We need the air-inlet side of a crank-driven fire blower's body. Measure from the fan axis: X to the outlet, Y up, depth D from the seam.

The opposite half sets the outline: drum 75 mm across, neck 29 mm high about Y27 to X52.5, grip 24 mm thick over both halves, back to X-123. Its rim has a groove 1 mm wide and 1.4 mm deep along the inner edge, open to the inside. It has 2 mm screw holes at (-110,18), (-52,22), (-10.5,41.5), (41,9.8) and (-23.5,-33.6), for 2.5 × 8 pan-head screws with 4.8 mm heads, whose tips reach 5.8 mm past the seam.

The fan is 62 mm across, its blades end at D11.5 and begin 17.4 mm from the axis. Its hub ends at D8.1. The 2 mm shaft ends at D15.6, turns at 2,900 rpm and may lean while you close the body.

The outlet tube (bore 22.8 mm, axis Y27, X54 onward) has a 3 mm side hole at X57.5 and sees 20 N of pull. Air leaves by a 20 mm throat. Children's fingers must stay out. Yearly need: 200,000.

The inlet must be more open than the 314 mm² throat, yet stop a child's finger. Three rings of 3.5 mm slots, crossed by six 1.5 mm bars, give about 600 mm². They end 17.5 mm from the axis, where the blades begin, so the air meets the blades from inside.

The grille stands 3.5 mm out from the drum. This makes room for the shaft's tail bearing in its middle: a blind 2.1 mm bore with a funnel 3.7 mm wide at its mouth, which catches a leaning shaft as the body closes.

It is moulded in ABS with 2 mm walls, pulled along the fan's axis. A lip 0.85 mm wide and 1.2 mm high enters the groove and lines up the walls. Screw heads seat 2.2 mm from the seam, in wells that narrow to 4.95 mm there, which puts the tips where they are wanted. The half spout is 0.1 mm tight in the tube, with a sprung stud for its hole.

The part in FreeCAD (millimetres):

```python
"""Inlet half. It is built with the depth D along +Z and mirrored at the end, so that D runs along -Z in the result."""

import FreeCAD as App
import Part
from FreeCAD import Vector
from math import atan2, copysign, cos, radians, sin, tan

WALL, DRAFT, PIN_DRAFT = 2, 1, 0.6
PIN_PLAY = 0.1
LEAD = 0.4
PUSH_FIT = 0.1  # the tube is so much tight on the spout
DRUM_R, DRUM_Z, DRUM_EDGE = 37.5, 15, 1.5
TOP, HOOD_R, HOOD_EDGE, HOOD_DRAFT = 40.5, 29.5, 2.5, 3
NOZZLE_Y, NECK_R, NECK_X, NECK_CORNER = 27, 14.5, 52.5, 13.5
TONGUE_AT, TONGUE_L, TONGUE_W, TONGUE_ANGLE = (31.7, 14.6), 7, 1.8, 150  # cut-off next to the blade tips
GUARD_R, GUARD_Z, GUARD_DRAFT, BARS, BAR = 20, 18.5, 10, 6, 1.5  # barred air inlet
INLET_R, SLOT_RINGS, SLOT_W = 17.5, 3, 3.5  # too narrow for a child's finger
LIP = 0.85
LIP_H = 1.2
GRIP_Z, GRIP_BACK_R, GRIP_BELLY_R, HOLLOW_X = 12, 10.5, 7, -14
GRIP_FRONT, FINGER_ROOT, FINGER_TIP = (-8, 10.5), (-106, 3), (-110, -7.5)
BUTT_X, BUTT_SLANT = -123, 7
BUMP_AT, BUMP_R = (-61, 10), 8
LOOP_Y, LOOP_OUT, LOOP_LONG, LOOP_BAR, LOOP_Z = 13.5, 13.5, 26, 5.5, 3.5
TOP_LUG, TOP_LUG_R, LUG_Z = [(-18.5, 29.5), (6.5, 32.5), (-14.5, 52.5)], 5, 7.5
RIDGE_AT, RIDGE_ANGLE, RIDGE_W, RIDGE_Z, PANEL_W, PANEL_DEPTH = (-5.7, 44.1), -44, 2, 3.4, 4.6, 0.9  # a ridge in a sunk panel
NECK_LUG, NECK_LUG_R = [(35, 8), (41, 6), (48.5, 14.5), (33, 17)], 3
DRUM_LUG_R, DRUM_LUG_ANGLE, DRUM_LUG_W = 41, 235, 6  # its screw shuts the lower half of the drum
CLEAR_D = 2.8
BOSS_D = 5.4
WELL_D = 5.4
WELL_BOSS_D = 8.2
HEAD_SEAT = 2.2
GRIP_SCREWS, TOP_SCREW, NECK_SCREW = [(-110, 18), (-52, 22)], (-10.5, 41.5), (41, 9.8)  # driven from the inlet side
SHAFT_D = 2
TAIL_Z = 9.5
TAIL_MOUTH_D = 3.6
LATCH_GAP = 1
TUBE_D = 23.812
TUBE_WALL = 0.5
SPOUT_X, THROAT_R = 69, 10
CATCH_X = 57.5
CATCH_D = 2.8
CATCH_H = 0.4
CATCH_ARM_L = 9.5
CATCH_ARM_W = 3.6

X_AXIS, Y_AXIS, Z_AXIS = Vector(1, 0, 0), Vector(0, 1, 0), Vector(0, 0, 1)


def polar(r, angle):
    return r * cos(radians(angle)), r * sin(radians(angle))


LUG_SCREWS = [TOP_SCREW, NECK_SCREW, polar(DRUM_LUG_R, DRUM_LUG_ANGLE)]
CASING_SCREWS = GRIP_SCREWS + LUG_SCREWS
TUBE_BORE_R = TUBE_D / 2 - TUBE_WALL
LEAN = tan(radians(DRAFT))


def turned(shape, x, y, angle):
    """A shape made round the origin, turned by an angle and moved to its spot on the seam."""
    return shape.rotated(Vector(), Z_AXIS, angle).translated(Vector(x, y, 0))


def half_space(origin, normal):
    """All that lies on the side of a plane to which its normal points."""
    box = Part.makeBox(500, 500, 500, Vector(-250, -250, 0))
    box.Placement = App.Placement(Vector(*origin), App.Rotation(Z_AXIS, Vector(*normal)))
    return box


def top_face(shape):
    return max(shape.Faces, key=lambda f: f.CenterOfMass.z)


def rect(length, width, y=0):
    """The corners of a rectangle, centred at y."""
    a, b = length / 2, width / 2
    return [(-a, y - b), (a, y - b), (a, y + b), (-a, y + b)]


def plate(x, y, corners):
    """A flat face on the seam, with its corners measured from (x, y)."""
    points = [Vector(x + a, y + b, 0) for a, b in corners]
    return Part.Face(Part.makePolygon(points + points[:1]))


def outline(corners, radii, inset=0, z=0):
    """A wire round counterclockwise corners, each rounded by its radius (0 is sharp); the whole may be inset."""
    points = [Vector(x, y, z) for x, y in corners]
    bends = []
    for i, (point, r) in enumerate(zip(points, radii)):
        u = (point - points[i - 1]).normalize()
        v = (points[(i + 1) % len(points)] - point).normalize()
        turn = atan2(u.cross(v).z, u.dot(v))
        toward = (v - u).normalize()  # the centre of the bend
        stretch = 1 / cos(turn / 2)
        shift = copysign(inset, turn)
        point = point + toward * (shift * stretch)
        r = r - shift if r else 0
        reach = r * tan(abs(turn) / 2)
        bends.append((point - u * reach, point + toward * (r * (stretch - 1)), point + v * reach))
    edges = []
    for (start, middle, end), following in zip(bends, bends[1:] + bends[:1]):
        if start != end:
            edges.append(Part.Arc(start, middle, end).toShape())
        edges.append(Part.LineSegment(end, following[0]).toShape())
    return Part.Wire(edges)


def drafted(corners, radii, z0, z1, draft, inset=0):
    """A block with the given outline at z0 that narrows by its draft toward z1."""
    lean = abs(z1 - z0) * tan(radians(draft))
    wires = [outline(corners, radii, inset, z0), outline(corners, radii, inset + lean, z1)]
    return Part.makeLoft(wires, True, True)


def drafted_slot(length, width, z0, z1, draft):
    """A block with round ends, of full size at z0, that narrows by its draft toward z1."""
    x = (length - width) / 2
    wires = []
    for r, z in ((width / 2, z0), (width / 2 - abs(z1 - z0) * tan(radians(draft)), z1)):
        a, b, c, d = Vector(-x, -r, z), Vector(x, -r, z), Vector(x, r, z), Vector(-x, r, z)
        edges = [
            Part.LineSegment(a, b),
            Part.Arc(b, Vector(x + r, 0, z), c),
            Part.LineSegment(c, d),
            Part.Arc(d, Vector(-x - r, 0, z), a),
        ]
        wires.append(Part.Wire([e.toShape() for e in edges]))
    return Part.makeLoft(wires, True, True)


def cone(d, z0, z1, draft=DRAFT, edge=0):
    """A boss or hole of diameter d at z0 that narrows by its draft toward z1, where its edge may be rounded."""
    end_r = d / 2 - abs(z1 - z0) * tan(radians(draft))
    (low, low_r), (high, high_r) = sorted([(z0, d / 2), (z1, end_r)])
    if draft:
        boss = Part.makeCone(low_r, high_r, high - low, Vector(0, 0, low))
    else:
        boss = Part.makeCylinder(low_r, high - low, Vector(0, 0, low))
    if edge:
        boss = boss.makeFillet(edge, top_face(boss).Edges)
    return boss


def rod(d, z0, z1):
    """A journal or a bore, without draft."""
    return cone(d, z0, z1, 0)


def bore(d, z0, z1, lead):
    """A bore with a lead-in at its mouth, z0."""
    return rod(d, z0, z1).fuse(cone(d + 2 * lead, z0, z0 + lead + 0.1, 45))


def neck_section(top, corner, draft, inset, x):
    """The neck's outline, upright at x."""
    bottom, z = NOZZLE_Y - NECK_R + inset, NECK_R - inset
    lean = z * tan(radians(draft))
    corners = [(bottom, 0), (top - inset, 0), (top - inset - lean, z), (bottom + lean, z)]
    section = outline(corners, [0, 0, corner - inset, corner - inset])
    section.Placement = App.Placement(Vector(x, 0, 0), App.Rotation(Vector(1, 1, 1), 120))  # X to Y, Y to Z
    return section


def duct(inset, height, end, edge=0):
    """Half of the drum, with the hood that rises from it and runs from square to round; inset from the outside."""
    square = neck_section(TOP, HOOD_EDGE, HOOD_DRAFT, inset, 0)
    mouth = neck_section(NOZZLE_Y + NECK_R, NECK_CORNER, DRAFT, inset, end + 0.5)
    neck = Part.makeLoft([square, mouth], True, True)
    hood = Part.Face(square).revolve(Vector(0, TOP - HOOD_R, 0), Z_AXIS, 60)
    drum = cone(2 * (DRUM_R - inset), 0, height, edge=edge)
    drum = drum.rotated(Vector(), Z_AXIS, 90)  # hides the seam edge of its wall under the hood
    body = neck.multiFuse([hood, drum]).common(half_space((end, 0, 0), (-1, 0, -LEAN))).removeSplitter()
    if not inset:
        face = max(body.Faces, key=lambda f: f.CenterOfMass.x)
        body = body.makeFillet(0.7, [e for e in face.Edges if e.CenterOfMass.z > 0.01])
    return body


def grip(inset):
    """Half of the grip: round back, flat side, finger stop, slanted butt and a bump for the forefinger."""
    rear = BUTT_X - 10
    corners = [GRIP_FRONT, (GRIP_FRONT[0], TOP), (rear, TOP), (rear, FINGER_TIP[1]), FINGER_TIP, FINGER_ROOT]
    radii = [0, 0, 0, 0, GRIP_BELLY_R + 1.5, 2]
    body = drafted(corners, radii, 0, GRIP_Z - inset, DRAFT, inset)
    back = max(top_face(body).Edges, key=lambda e: e.CenterOfMass.y)
    body = body.makeFillet(GRIP_BACK_R - inset, [back])
    belly = [e for e in top_face(body).Edges if e.CenterOfMass.y < GRIP_FRONT[1]]
    body = body.makeFillet(GRIP_BELLY_R - inset, belly)
    body = body.common(half_space((BUTT_X + inset, TOP, 0), (*polar(1, BUTT_SLANT), -LEAN)))
    butt = min(body.Faces, key=lambda f: f.CenterOfMass.x)
    body = body.makeFillet(0.4 if inset else 1.4, [e for e in butt.Edges if e.CenterOfMass.z > 0.01])
    bump = Part.makeSphere(BUMP_R - inset, Vector(*BUMP_AT, 0), Z_AXIS, 0, 90, 360)
    return body.fuse(bump).removeSplitter()


def grip_hollow():
    """The room in the grip; the walls of drum and hood run on through it and shut the fan chamber."""
    hollow = grip(WALL)
    for y, r in ((0, DRUM_R), (TOP - HOOD_R, HOOD_R)):
        hollow = hollow.cut(cone(2 * (r + 0.3), GRIP_Z, -1).translated(Vector(0, y, 0)))
    return hollow.common(half_space((HOLLOW_X, 0, 0), (-1, 0, -LEAN)))


def skirt(body):
    """The body's outline at the seam, drawn down by the height of the lip."""
    faces = [f for f in body.Faces if f.CenterOfMass.z < 0.0001]
    return Part.makeCompound(faces).extrude(Vector(0, 0, -LIP_H))


def seam(lap):
    """The rooms' outline at the seam, lapping into the wall; it stops short of the spout and of the grip's front."""
    rooms = skirt(duct(WALL - lap, DRUM_Z, NECK_X - WALL))
    rooms = rooms.common(half_space((NECK_X - 3 * WALL + lap, 0, 0), (-1, 0, 0)))
    handle = skirt(grip(WALL - lap))
    return rooms.fuse(handle.common(half_space((-DRUM_R - 3 + lap, 0, 0), (-1, 0, 0))))


def lugs(tab_z):
    """The screw lugs above the drum, under the neck and under the drum, and the hanging loop on the butt."""
    top = drafted(TOP_LUG, [0, 0, TOP_LUG_R], 0, LUG_Z, 12)
    top = top.makeFillet(3, top_face(top).Edges)

    spread = LUG_Z * tan(radians(5))  # the panel widens upward
    panel = drafted(
        rect(PANEL_W + 2 * spread, 2 * (PANEL_DEPTH + spread)), [0.4 + spread] * 4, LUG_Z, 0, 5
    )
    panel = turned(panel, *RIDGE_AT, RIDGE_ANGLE)
    ridge = drafted(rect(RIDGE_W, RIDGE_W + PANEL_DEPTH, -PANEL_DEPTH), [0.6] * 4, 0, RIDGE_Z, 5)
    ridge = turned(ridge, *RIDGE_AT, RIDGE_ANGLE)

    neck_tab = drafted(NECK_LUG, [0, NECK_LUG_R, 0, 0], 0, tab_z, DRAFT)
    drum_tab = drafted_slot(2 * (DRUM_LUG_R - DRUM_R) + DRUM_LUG_W, DRUM_LUG_W, 0, tab_z, DRAFT)
    drum_tab = turned(drum_tab, *polar(DRUM_R, DRUM_LUG_ANGLE), DRUM_LUG_ANGLE)

    root, out, eye = WALL / 2, LOOP_LONG / 2, LOOP_LONG / 2 - LOOP_BAR  # eye for a nail
    corners = [
        (root, -out),
        (root, -eye),
        (LOOP_BAR - LOOP_OUT, -eye),
        (LOOP_BAR - LOOP_OUT, eye),
        (root, eye),
        (root, out),
        (-LOOP_OUT, out),
        (-LOOP_OUT, -out),
    ]
    loop = drafted(corners, [0, 0, 1.5, 1.5, 0, 0, 3, 3], 0, LOOP_Z, 2)
    loop = turned(loop.translated(Vector(0, LOOP_Y - TOP, 0)), BUTT_X, TOP, BUTT_SLANT)
    return top.cut(panel).multiFuse([ridge, neck_tab, drum_tab, loop])


def spout():
    """Half of the plug that the tube is pushed over, with a ramped stud on a sprung arm; solid until the throat is cut."""
    seat, top, root = TUBE_BORE_R + PUSH_FIT / 2, TUBE_BORE_R + CATCH_H, NECK_X - LEAD
    axis = Vector(0, NOZZLE_Y, 0)
    stud = plate(
        CATCH_X,
        NOZZLE_Y,
        [(-CATCH_D, 0), (CATCH_D, 0), (CATCH_D, seat - LEAD), (0, top), (-CATCH_D, top)],
    ).revolve(axis, X_AXIS, 180)
    stud = stud.common(rod(CATCH_D, 0, NECK_R).translated(Vector(CATCH_X, NOZZLE_Y, 0)))
    plug = plate(
        0,
        NOZZLE_Y,
        [
            (root, 0),
            (SPOUT_X, 0),
            (SPOUT_X, seat - LEAD),
            (SPOUT_X - 1.5, seat),
            (NECK_X + LEAD, seat),
            (root, seat + 2 * LEAD),
        ],
    ).revolve(axis, X_AXIS, 180)
    plug = plug.common(half_space((SPOUT_X, 0, 0), (-1, 0, -LEAN)))
    arm, gap = CATCH_ARM_W / 2, CATCH_ARM_W / 2 + LATCH_GAP
    slot = plate(  # the slot round the arm leaves the ring whole at both ends
        CATCH_X - CATCH_ARM_W / 2 + CATCH_ARM_L,
        NOZZLE_Y,
        [
            (0, -gap),
            (0, -arm),
            (-CATCH_ARM_L, -arm),
            (-CATCH_ARM_L, arm),
            (0, arm),
            (0, gap),
            (-CATCH_ARM_L - LATCH_GAP, gap),
            (-CATCH_ARM_L - LATCH_GAP, -gap),
        ],
    ).extrude(Vector(0, 0, NECK_R))
    return plug.fuse(stud).cut(slot)


def half_shell(drum_z, drum_edge, tab_z):
    """What both casing halves share, on the +Z side of the seam."""
    body = duct(0, drum_z, NECK_X, drum_edge)
    body = body.fuse(grip(0)).fuse(lugs(tab_z)).fuse(spout()).removeSplitter()
    body = body.cut(duct(WALL, DRUM_Z - WALL, NECK_X - WALL, 0.8)).cut(grip_hollow())
    tongue = drafted_slot(TONGUE_L, TONGUE_W, DRUM_Z - 1, 0, PIN_DRAFT)  # narrows toward the seam
    tongue = turned(tongue, *TONGUE_AT, TONGUE_ANGLE)
    throat = (  # the throat and its bell mouth
        rod(2 * THROAT_R, NECK_X - WALL, SPOUT_X)
        .fuse(cone(2 * (THROAT_R + 1.2), NECK_X - WALL - 0.5, NECK_X + 1, 25))
        .rotated(Vector(), Y_AXIS, 90)
        .translated(Vector(0, NOZZLE_Y, 0))
    )
    return body.fuse(tongue).cut(throat).removeSplitter()


half = half_shell(DRUM_Z, DRUM_EDGE, HEAD_SEAT)
half = half.fuse(seam(LIP).common(skirt(half)))
half = half.fuse(cone(2 * GUARD_R, DRUM_Z, GUARD_Z, GUARD_DRAFT, edge=1))
half = half.cut(cone(2 * (INLET_R + 0.8), DRUM_Z - WALL, GUARD_Z - WALL, GUARD_DRAFT))

# rings of inlet slots
bar = Part.makeBox(INLET_R + 1, BAR, 3 * WALL, Vector(-0.5, -BAR / 2, GUARD_Z - 1.5 * WALL))
bars = bar.multiFuse([bar.rotated(Vector(), Z_AXIS, i * 360 / BARS) for i in range(1, BARS)])
for ring in range(SLOT_RINGS):
    ring_r = INLET_R - ring * (SLOT_W + BAR)
    slots = rod(2 * ring_r, GUARD_Z - WALL - 0.5, GUARD_Z)
    slots = slots.cut(rod(2 * (ring_r - SLOT_W), GUARD_Z - WALL - 0.5, GUARD_Z))
    half = half.cut(slots.cut(bars))

# the fan shaft's tail bearing; its funnel finds the shaft as the casing closes
half = half.fuse(cone(BOSS_D, GUARD_Z - WALL, TAIL_Z))
half = half.cut(bore(SHAFT_D + PIN_PLAY, TAIL_Z, GUARD_Z - WALL, (TAIL_MOUTH_D - SHAFT_D) / 2))

for x, y in GRIP_SCREWS:
    half = half.fuse(cone(WELL_BOSS_D, GRIP_Z - 1, 0).translated(Vector(x, y, 0)))
for x, y in CASING_SCREWS:  # room for the heads of the casing's screws, and their clearance holes
    half = half.cut(cone(WELL_D, DRUM_Z, HEAD_SEAT).translated(Vector(x, y, 0)))
    half = half.cut(rod(CLEAR_D, 0, GRIP_Z).translated(Vector(x, y, 0)))

result = half.removeSplitter().mirror(Vector(), Z_AXIS)
Part.show(result)
```
